Design the housing of a drone's camera head, styled as a small cinema camera. Datum: the tilt pivot; x along the lens, y left, z up.

- Fixed ears at y ±14.5 to ±16.5 hold the pivot. Their M2 screws reach inward to ±11.5.
- It tilts 0 to 30 degrees nose up. Fixed M2 lock screws stand 15 mm from the pivot, 36.5 degrees below forward when level. Each clamps with 200 N between faces at y ±8.0 and ±10.5.
- A 10 W transmitter, 32.5 long, 14.5 wide and 30.5 high, is centred at x 3.25, z 17.5. It hangs from a lid with its underside at z 34.3 and screw lugs ending at y ±16.8, at (x, z) -12.2, 34.4 and 19.3, 32.6.
- A lens barrel 26.6 mm across starts at x 22.4, axis z 17.5, with M2 threads in its sides at x 26, y ±13.5. The 20 x 19.5 mm camera enters it from behind.
- The harness rises at the pivot and plugs in at the rear.

Side knocks reach 50 N. 150 a year.

Ten watts decides the layout. The box is 38 mm wide with 1.3 mm walls, which leaves 10 mm of air beside each face of the transmitter. The rear is open, and so is a 14 mm strip of floor, which also lets the box drop over its harness. Slits in front and louvres behind the side grilles feed the air and suit the camera's look.

Two quadrants hang under the floor, 2.2 mm thick, so each has play until its screw closes the clamp. Their 2.2 mm slots end at 0 and 30 degrees and act as the stops. A rib carries each quadrant's load into the floor.

The front wall has a shallow round seat for the barrel, two lugs that reach along its sides, and an opening 0.3 mm clear of the camera all round. Pivot bosses take brass inserts.

PA12 powder printing makes all this in one piece, front face up.

The part in CadQuery (millimetres):

```python
"""Camera box. Open at the top, at the rear and along the floor: air passes both faces of the transmitter, and the box drops over its harness."""

import math
import cadquery as cq

M2_CLEAR = 2.2
INSERT_D = 3.0
INSERT_L = 3.0
PLAY = 0.3
SWING, PUSH, LEAD_IN = 0.2, 0.1, 0.4  # play a side in a printed fork that turns, and in one that screws shut; chamfer at its mouth
PLATE_Y = 10.5
STANDOFF_HALF = PLATE_Y - PUSH  # just inside the clamp's outer face, which lies at PLATE_Y
TILT_RANGE = (0.0, 30.0)
LOCK_R, LOCK_ANGLE = 15.0, -36.5
QUADRANT_Y, QUADRANT_W = 8.0, 6.4
QUADRANT_OUT = STANDOFF_HALF - SWING
QUADRANT_RIB = [(3.5, -1), (9, -3.6), (17, -3.6), (22.5, -1)]  # under the box's floor, from the pivot to the front wall
EAR_Y, EAR_T, EAR_R = 14.5, 2.0, 2.8
BOSS_Y = EAR_Y - SWING
BOX_REAR, BOX_FRONT, BOX_BOTTOM, BOX_RIM, BOX_TOP, BOX_HALF, WALL = -15.0, 23.0, -1.0, 34.3, 36.5, 19.0, 1.3
BOX_EDGE = 1.0
CORNER_BEVEL, CORNER_Z = 2.4, (3.0, 29.0)  # of the front corners, between sill and brow
SILL = [(22, -1), (23.4, -1), (24.2, -0.2), (24.2, 1), (23, 2.6), (22, 2.6)]
LID_SCREWS = [(-12.2, 34.4), (19.3, 32.6)]
LID_SEAT = 17.8
LID_LUG_Y = 16.9
LID_LUG_R = 2.2
GRILLE_AT, GRILLE, GRILLE_RISE = (5.7, 17.3), (16.4, 25.0), 0.5
LOUVRE, LOUVRE_PITCH = (2.7, 8.0), (4.0, 12.5)
RIB_AT, RIB, RIB_PITCH, RIBS = (-7.9, 23.6), (7.0, 0.8), 1.7, 8
HATCH_AT, HATCH = (-6.2, 10.8), (6.0, 10.0)
RELIEF, GROOVE_W, GROOVE_Z = 0.5, 0.6, (1.8, 31.6)
PORT, PORT_PITCH, PORTS, PORT_Z = (2.6, 1.5), 3.8, 6, (2.2, 32.6)
SLIT_W, SLITS = 1.8, ((12.8, 4.4, 10.2), (14.8, 22.2, 27.0))  # y, from z, to z
FLOOR_GAP = (11.0, 7.0)  # open from the rear to this x; half width
FLOOR_RIB, FLOOR_RIB_T = [(-14, 0), (-14, 1.8), (-6.4, 1.8), (-6.4, 5), (12.8, 5), (12.8, 1.8), (22, 1.8), (22, 0)], 1.5
PIVOT_BOSS_R = 3.1
VTX = (32.5, 14.5, 30.5)
LENS_Z = 17.5
BARREL = [(23, 13.3), (25.6, 13.3), (26, 13.9), (28, 13.9), (28.4, 13.4), (36.4, 13.4), (37, 14), (39.6, 14), (39.9, 13.6), (40.2, 14), (42.5, 14)]  # x, radius
LUG_X, LUG_Y, LUG_T, LUG_R = 26.0, 13.5, 1.4, 3.4
CAMERA = (21.2, 20.0, 19.5)
CAMERA_R = 5.0
CAMERA_WAY = (CAMERA[1] + 2 * PLAY, CAMERA[2] + 2 * PLAY, CAMERA_R + PLAY)  # the camera passes through wall and barrel on its lead
LENS_SEAT, LENS_RING = 0.6, 0.8  # the barrel's seat in the front wall, and the ring behind it


def polar(radius, angle, centre=(0, 0)):
    return centre[0] + radius * math.cos(math.radians(angle)), centre[1] + radius * math.sin(math.radians(angle))


def side_plane(y):
    """Workplane for (x, z) outlines; it extrudes toward -y."""
    return cq.Workplane("XZ", origin=(0, y, 0))


def cross_plane(x, z=0):
    """Workplane for (y, z) outlines; it extrudes toward +x."""
    return cq.Workplane("YZ", origin=(x, 0, z))


def span(plane, x0, x1, y0, y1):
    return plane.moveTo((x0 + x1) / 2, (y0 + y1) / 2).rect(x1 - x0, y1 - y0)


def arc_slot(plane, radius, start, end, width):
    """A round-ended slot on a circle about the origin, anticlockwise from start to end."""
    outer, inner, middle = radius + width / 2, radius - width / 2, (start + end) / 2
    return (
        plane.moveTo(*polar(outer, start))
        .threePointArc(polar(outer, middle), polar(outer, end))
        .threePointArc(polar(width / 2, end + 90, polar(radius, end)), polar(inner, end))
        .threePointArc(polar(inner, middle), polar(inner, start))
        .threePointArc(polar(width / 2, start - 90, polar(radius, start)), polar(outer, start))
        .close()
    )


floor, inside, wall = BOX_BOTTOM + WALL, BOX_HALF - WALL, BOX_FRONT - WALL
first, last = (LOCK_ANGLE - tilt for tilt in TILT_RANGE)

# the ends of its slot are the tilt's stops
quadrant_t = QUADRANT_OUT - QUADRANT_Y
neck = [
    polar(LOCK_R - QUADRANT_W / 2 + LEAD_IN / 2, first),
    polar(LOCK_R + QUADRANT_W / 2 - LEAD_IN / 2, first),
    (LOCK_R, BOX_BOTTOM),
    (FLOOR_GAP[0] - 0.5, BOX_BOTTOM),
]
quadrant = (
    arc_slot(side_plane(QUADRANT_OUT), LOCK_R, last, first, QUADRANT_W)
    .extrude(quadrant_t)
    .edges("%CIRCLE")
    .chamfer(LEAD_IN)
    .union(side_plane(QUADRANT_OUT).polyline(neck).close().extrude(quadrant_t))
    .union(side_plane(QUADRANT_OUT).polyline(QUADRANT_RIB).close().extrude(quadrant_t))
    .cut(arc_slot(side_plane(QUADRANT_OUT), LOCK_R, last + 0.35, first - 0.35, M2_CLEAR).extrude(quadrant_t))
)

box = (
    span(cq.Workplane("XY", origin=(0, 0, BOX_BOTTOM)), BOX_REAR, BOX_FRONT, -BOX_HALF, BOX_HALF)
    .extrude(BOX_RIM - BOX_BOTTOM)
    .edges("|Z and >X")
    .chamfer(BOX_EDGE)
    .edges("|Z and <X")
    .chamfer(BOX_EDGE / 4)
    .faces("<Z")
    .edges()
    .chamfer(0.35)
)
# the left half; mirrored below
box = box.intersect(cq.Workplane("XY").box(100, 100, 100, centered=(True, False, True)))
box = box.cut(
    cq.Workplane("XY", origin=(0, 0, floor))
    .polyline([(BOX_REAR, 0), (wall, 0), (wall, inside - 0.8), (wall - 0.8, inside), (BOX_REAR, inside)])
    .close()
    .extrude(BOX_TOP)
)

# Front corner and sill
box = box.union(
    cq.Workplane("XY", origin=(0, 0, floor))
    .polyline([(wall, inside), (wall - CORNER_BEVEL, inside), (wall, inside - CORNER_BEVEL)])
    .close()
    .extrude(CORNER_Z[1] + 1 - floor)
)
depth = CORNER_BEVEL / math.sqrt(2)
box = box.cut(
    cq.Workplane(cq.Plane(origin=(BOX_FRONT, BOX_HALF, 0), xDir=(1, 1, 0), normal=(1, -1, 0)))
    .polyline([(0, CORNER_Z[0] - 1), (-depth, CORNER_Z[0] + 1), (-depth, CORNER_Z[1] - 1), (0, CORNER_Z[1] + 1)])
    .close()
    .extrude(CORNER_BEVEL, both=True)
)
box = box.union(side_plane(BOX_HALF - BOX_EDGE).polyline(SILL).close().extrude(BOX_HALF - BOX_EDGE))

# Side: grille, ribs, hatch and grooves
grille = (
    side_plane(BOX_HALF + GRILLE_RISE)
    .center(*GRILLE_AT)
    .rect(*GRILLE)
    .extrude(GRILLE_RISE)
    .edges("|Y")
    .fillet(3)
    .faces(">Y")
    .edges()
    .chamfer(GRILLE_RISE - 0.1)
)
grille = grille.cut(
    side_plane(BOX_HALF + GRILLE_RISE)
    .center(*GRILLE_AT)
    .rect(GRILLE[0] - 3.6, GRILLE[1] - 3)
    .extrude(GRILLE_RISE)
    .edges("|Y")
    .fillet(1.6)
)
box = box.union(grille)
box = box.cut(
    side_plane(BOX_HALF)
    .center(*GRILLE_AT)
    .rarray(*LOUVRE_PITCH, 3, 2)
    .rect(*LOUVRE)
    .extrude(WALL)
    .edges("|Y")
    .fillet(0.8)
)
box = box.cut(side_plane(BOX_HALF).center(*RIB_AT).rarray(1, RIB_PITCH, 1, RIBS).rect(*RIB).extrude(RELIEF))
box = box.cut(side_plane(BOX_HALF).center(*HATCH_AT).rect(*HATCH).extrude(RELIEF).edges("|Y").fillet(1.2))
for start, end, z in (
    (BOX_REAR + 2, -4, GROOVE_Z[0]),
    (4, BOX_FRONT - 3, GROOVE_Z[0]),
    (LID_SCREWS[0][0] + 3, LID_SCREWS[1][0] - 4, GROOVE_Z[1]),
):
    box = box.cut(span(side_plane(BOX_HALF), start, end, z, z + GROOVE_W).extrude(RELIEF))

# Corner ears for the cover's screws
box = (
    box.union(side_plane(BOX_HALF).pushPoints(LID_SCREWS).circle(LID_LUG_R + 0.5).extrude(BOX_HALF - LID_LUG_Y))
    .cut(side_plane(BOX_HALF).pushPoints(LID_SCREWS).circle(1.2).extrude(3))
    .cut(side_plane(BOX_HALF).pushPoints(LID_SCREWS).circle(LID_LUG_R).extrude(BOX_HALF - LID_SEAT))
)

# Front: the lens's seat and lug, the camera's way, rows of ports and air slits
ring = BARREL[0][1] + LENS_RING
ring_corners = [polar(ring / math.cos(math.radians(22.5)), angle) for angle in (-67.5, -22.5, 22.5, 67.5)]
box = box.union(
    cross_plane(wall - LENS_RING, LENS_Z).polyline([(0, -ring), *ring_corners, (0, ring)]).close().extrude(LENS_RING)
)
box = box.cut(cross_plane(BOX_FRONT - LENS_SEAT, LENS_Z).circle(BARREL[0][1] + PLAY / 2).extrude(LENS_SEAT))
box = box.cut(
    cross_plane(wall - 2 * WALL)
    .pushPoints([((k + 0.5) * PORT_PITCH - 0.3, z) for k in range(PORTS // 2) for z in PORT_Z])
    .rect(PORT[0] - 0.2, PORT[1] - 0.3)
    .extrude(4 * WALL)
    .edges("|X")
    .fillet(0.4)
)
for y, low, high in SLITS:
    box = box.cut(
        cross_plane(wall - 2 * WALL).center(y, (low + high) / 2).slot2D(high - low, SLIT_W, 90).extrude(4 * WALL)
    )
box = box.cut(
    cross_plane(wall - 2 * WALL, LENS_Z)
    .rect(CAMERA_WAY[0], CAMERA_WAY[1])
    .extrude(4 * WALL)
    .edges("|X")
    .fillet(CAMERA_WAY[2])
)
lug_out = LUG_Y + PUSH + LUG_T
lug = (
    side_plane(lug_out)
    .center(LUG_X, LENS_Z)
    .circle(LUG_R)
    .extrude(LUG_T)
    .union(span(side_plane(lug_out), BOX_FRONT - 0.5, LUG_X, LENS_Z - LUG_R, LENS_Z + LUG_R).extrude(LUG_T))
    .cut(side_plane(lug_out).center(LUG_X, LENS_Z).circle(M2_CLEAR / 2).extrude(LUG_T))
)
box = box.union(lug)

# Floor: the rib that guides the transmitter, pivot boss, slot for the bracket's ear, and the gap for harness and air
guide = VTX[1] / 2 + PLAY
box = box.union(side_plane(guide + FLOOR_RIB_T).polyline(FLOOR_RIB).close().extrude(FLOOR_RIB_T))
box = box.cut(
    cross_plane(FLOOR_RIB[3][0], FLOOR_RIB[3][1])
    .polyline([(guide, 0), (guide + 2 * LEAD_IN, 0), (guide, -3 * LEAD_IN)])
    .close()
    .extrude(FLOOR_RIB[4][0] - FLOOR_RIB[3][0])
)
box = box.union(side_plane(BOSS_Y).circle(PIVOT_BOSS_R).extrude(BOSS_Y - guide))
box = box.cut(side_plane(BOSS_Y).circle(INSERT_D / 2).extrude(INSERT_L + 1))
box = box.cut(
    span(side_plane(EAR_Y + EAR_T + PLAY), -9.6, EAR_R + 0.8, BOX_BOTTOM, floor).extrude(EAR_Y + EAR_T + PLAY - BOSS_Y)
)
box = box.cut(side_plane(BOX_HALF).circle(2.3).extrude(BOX_HALF - EAR_Y - EAR_T))
box = box.cut(
    cq.Workplane("XY", origin=(BOX_REAR, 0, BOX_BOTTOM))
    .rect(2 * (FLOOR_GAP[0] - BOX_REAR), 2 * FLOOR_GAP[1])
    .extrude(WALL)
    .edges("|Z")
    .fillet(2)
)

result = box.union(quadrant).mirror("XZ", union=True)
```
